- Seat for one end of a robot's lift-off hood, right under an antenna mast.
- Datum: the mast's axis.
- Below: a 19 mm square steel tube, which crosses with its centre 35 mm outboard of the axis. Nothing else supports the pad.
- Above: the hood's roof with a 50 mm opening on the axis. Four M4 screws on a 70 mm square reach 5.4 mm below the roof's underside and are undone at every service.
- The mast's screw heads and two antenna leads come down through the opening.
- Load: 20 Nm, when somebody grabs the antenna.
- 200 a year, inside a splash-proof bay.

The pad has to hold threads that are used often and to reach inboard from a tube that supports only one edge. A 6.35 mm S235 plate does both. The screws get 5.4 mm of thread, and their tips end 0.9 mm above the tube, which lies right under the outer pair.

The plate is 86 mm square, which leaves 8 mm from each hole's centre to the edge. The 50 mm hole matches the roof's opening, so the mast's screw heads and the leads pass freely.

Grabbing the antenna pulls on the inner pair with 20 / 0.07 = 286 N. They stand about 60 mm in from the tube, and the narrowed plate beside the hole bends to about 45 MPa.

The outline is laser-cut. The four M4 holes are drilled and tapped in a jig, and the pad is coated with its frame after welding.

The model, in build123d:

```python
"""Roof pad."""

from collections import namedtuple
from math import radians, sin, tan
from build123d import *

COARSE = {3: 0.5, 4: 0.7, 5: 0.8, 6: 1, 8: 1.25, 10: 1.5, 12: 1.75}
LEAD = 0.5  # lead-in chamfer
FOOT = 86
FOOT_HOLES = 70
POST_PCD = 36
PAD_T = 6.35
Z = Vector(0, 0, 1)
SIDES = (-1, 1)
Bore = namedtuple("Bore", "at along d depth kind sink", defaults=["through", 0])


def rounded(points, radii, close=False):
    """A wire through the points, with an arc at each corner that has a radius."""
    points = [Vector(p) for p in points]
    radii = list(radii) if close else [0, *radii, 0]
    corners = []
    for k, (p, r) in enumerate(zip(points, radii)):
        if r:
            a, b = ((q - p).normalized() for q in (points[k - 1], points[(k + 1) % len(points)]))
            half = radians(a.get_angle(b)) / 2
            corners.append([p + a * (r / tan(half)), p + (a + b).normalized() * (r / sin(half) - r), p + b * (r / tan(half))])
        else:
            corners.append([p])
    edges = []
    for here, onward in zip(corners, corners[1:] + corners[:close]):
        if len(here) == 3:
            edges.append(Edge.make_three_point_arc(*here))
        if (onward[0] - here[-1]).length > 1e-6:
            edges.append(Edge.make_line(here[-1], onward[0]))
    return Wire(edges)


def outline(plane, *corners):
    """A sketch through corners (u, v) or (u, v, radius), facing as the plane does."""
    if sum(a[0] * b[1] - a[1] * b[0] for a, b in zip(corners, corners[1:] + corners[:1])) < 0:
        corners = corners[::-1]
    face = Face(rounded([c[:2] for c in corners], [c[2] if len(c) > 2 else 0 for c in corners], close=True))
    return plane * (face if face.normal_at().Z > 0 else -face)


def lathe(*corners):
    """The half section of a round piece, from corners (diameter, z)."""
    return outline(Plane.XZ, *[(c[0] / 2, *c[1:]) for c in corners])


def grid_of(dx, dy):
    return sorted({(i * dx / 2, j * dy / 2) for i in SIDES for j in SIDES})


def pilot(bore):
    """Diameter and full depth of the drill that begins a bore."""
    if "tap" in bore.kind:
        return round(bore.d - COARSE[bore.d] + 0.01, 1), bore.depth + 3 * COARSE[bore.d] * ("blind" in bore.kind)
    if "ream" in bore.kind:
        return bore.d - (0.5 if bore.d > 13 else 0.2), bore.depth + ("blind" in bore.kind and bore.d <= 13)
    return bore.d, bore.depth


def lead_in(bore):
    """The chamfer at a bore's mouth: its own sink, or LEAD if it is reamed and 10 mm or wider."""
    return bore.sink or (LEAD if "ream" in bore.kind and bore.d >= 10 else 0)


def drill(bores):
    """Cuts the bores into the part that is being built."""
    for bore in bores:
        d, depth = pilot(bore)
        section = [(0, 0), (bore.d + 2 * lead_in(bore), 0), (bore.d, lead_in(bore)), (bore.d, bore.depth)]
        if "blind" in bore.kind:
            section += [(d, bore.depth), (d, depth)] * (d < bore.d) + [(0, depth + 0.3 * d)]
        else:
            section += [(0, bore.depth)]
        revolve(Plane(bore.at, z_dir=bore.along) * lathe(*dict.fromkeys(section)), Axis(bore.at, bore.along), mode=Mode.SUBTRACT)


ROOF_PAD_BORES = [Bore((x, y, PAD_T), -Z, 4, PAD_T, "tap") for x, y in grid_of(FOOT_HOLES, FOOT_HOLES)]

with BuildPart() as pad:
    with BuildSketch():
        RectangleRounded(FOOT, FOOT, 4)
        Circle(POST_PCD / 2 + 7, mode=Mode.SUBTRACT)
    extrude(amount=PAD_T)
    drill(ROOF_PAD_BORES)

result = pad.part
```
